Lay out the top panel of a handle's control box, 150 a year. It carries two release buttons, one grip button and one warning lamp, all for 22.5 mm holes. The release buttons have guard collars of 32 mm diameter; grip button and lamp are 29 mm across. Releasing drops the load, so it must take both hands, one thumb on each button, while gripping takes one.

The box is 210 x 94 mm outside. From its centre, with y away from the operator, M4 threads lie at x = ±31 and ±93 mm, y = ±40 mm. Inside, the bars that carry these threads reach in to y = ±35 mm, and the fittings' nuts are 25 mm across flats. A shield stands over the panel, 9 to 13 mm right of centre, and splits it in two. A gasket lies under the rim. Buttons take 6 N. The air is full of board dust.

The two release buttons go near the ends of the box: x = ±80 mm, 160 mm between centres, one on each side of the shield. Their collars end 9 mm inside the edge. I set them back at y = 14 mm.

Grip button and lamp come forward to y = -18 mm, at x = 48 and -48 mm. That leaves about 15 mm between each and the nearest collar, so a thumb finds one without touching the other. All four nuts clear the bars below.

The panel itself is a flat 2 mm blank of 5052-H32, cut to the box's outline with 1 mm corners. Eight 4.5 mm holes take the screws. At 62 mm pitch along the long sides they press the gasket evenly, and the sheet does not bow between them. It has no bends, so laser cutting finishes the shape, and powder coat follows.

The model, in build123d:

```python
"""Control panel."""

from build123d import *

CLEAR = {4: 4.5, 5: 5.5, 6: 6.6, 8: 9, 10: 11}  # ISO 273 medium
CONTROL_L = 210
CONTROL_W = 94
CONTROL_T = 2
LEDGE_W = 10
PANEL_SCREWS = 4
PANEL_PITCH = 62
LEDGE_Y = (CONTROL_W - LEDGE_W) / 2 - CONTROL_T
BUTTON_HOLE = 22.5
BUTTONS = {"left release": (-80, 14), "right release": (80, 14), "grip": (48, -18)}
LAMP_AT = (-48, -18)
CUT = Mode.SUBTRACT


def row(count, pitch):
    return [(k - (count - 1) / 2) * pitch for k in range(count)]


def discs(d, points=((0, 0),), plane=Plane.XY, bore=0):
    with BuildSketch(plane) as sketch:
        with Locations(*points):
            Circle(d / 2)
            if bore:
                Circle(bore / 2, mode=CUT)
    return sketch.sketch


def oblong(w, h, r=0, at=(0, 0), plane=Plane.XY):
    with BuildSketch(plane) as sketch:
        with Locations(at):
            RectangleRounded(w, h, r) if r else Rectangle(w, h)
    return sketch.sketch


def through(sketch):
    extrude(sketch, amount=200, both=True, mode=CUT)


def panel_screws():
    return [(x, y) for x in row(PANEL_SCREWS, PANEL_PITCH) for y in row(2, 2 * LEDGE_Y)]


with BuildPart() as part:
    extrude(oblong(CONTROL_L, CONTROL_W, 1), amount=-CONTROL_T)
    through(discs(BUTTON_HOLE, [*BUTTONS.values(), LAMP_AT]))
    through(discs(CLEAR[4], panel_screws()))

result = part.part
```
